The trigger of a caulking gun swings on this pin, which stays in for the life of the tool.

- It crosses a handle of two steel walls, each 1.2 mm thick, 22 mm over their outer faces.
- The near wall has a 6.4 mm hole, the far wall a 4.8 mm hole, in line.
- Between the walls sits the trigger: 18.4 mm wide, with two 1.2 mm cheeks and 6.4 mm holes. It must swing 64° freely after assembly.
- The trigger pushes on it with up to 1,450 N, shared by both cheeks.
- Hands rub over both ends.
- Yearly need: 300,000.

Riveting straight across the handle would squeeze the walls onto the trigger. The two hole sizes allow a shoulder instead. A 6 mm shank, 20.8 mm long, passes the near wall and ends against the inside of the far one. Only a 4.5 mm tail goes through, and it is upset there to a head 7 mm across and 1.5 mm high. The far wall is clamped against the shoulder, and the trigger keeps its clearance.

Each cheek bears about 1.8 mm from the middle of its wall, so bending is small: 725 × 1.8/21.2 = 62 MPa. Soft C10C is enough, and it heads and rivets without cracking. Cold heading suits the number.

The near head is a low dome, 8.5 mm across and 2 mm high, and the tail's head has a rounded edge, so neither catches the hand.

The model, in OpenSCAD:

```openscad
// Pivot rivet. As set; with the length of its tail, as headed.

$fn = 96;

HANDLE_W = 22;
HANDLE_T = 1.2;
RIVET_HEAD_D = 8.5;
RIVET_HEAD_H = 2;
RIVET_RIM = 0.8;
RIVET_D = 6;
TAIL_D = 4.5;
TAIL_HEAD_D = 7;
TAIL_HEAD_H = 1.5;
tail = undef;

shoulder = HANDLE_T - HANDLE_W;
dome_h = RIVET_HEAD_H - RIVET_RIM;
dome_r = (pow(RIVET_HEAD_D / 2, 2) + pow(dome_h, 2)) / (2 * dome_h);
dome_angle = asin(RIVET_HEAD_D / 2 / dome_r);
dome_steps = 24;

module rivet_profile() {
    dome = [
        for (i = [dome_steps:-1:0])
            let (a = dome_angle * i / dome_steps)
            [dome_r * sin(a), RIVET_HEAD_H - dome_r + dome_r * cos(a)]
    ];
    polygon(concat(
        [
            [0, shoulder],
            [RIVET_D / 2, shoulder],
            [RIVET_D / 2, 0],
            [RIVET_HEAD_D / 2, 0]
        ],
        dome
    ));
}

module tail_profile() {
    length = tail ? tail : HANDLE_T;
    translate([0, shoulder - length])
        square([TAIL_D / 2, length - shoulder]);
}

module tail_head_profile() {
    r = TAIL_HEAD_H / 2;
    translate([0, -HANDLE_W])
        hull() {
            translate([0, -TAIL_HEAD_H])
                square([TAIL_HEAD_D / 2 - r, TAIL_HEAD_H]);
            translate([0, r - TAIL_HEAD_H])
                square([TAIL_HEAD_D / 2, TAIL_HEAD_H - r]);
            translate([TAIL_HEAD_D / 2 - r, r - TAIL_HEAD_H])
                circle(r);
        }
}

rotate_extrude()
    union() {
        rivet_profile();
        tail_profile();
        if (!tail)
            tail_head_profile();
    }
```
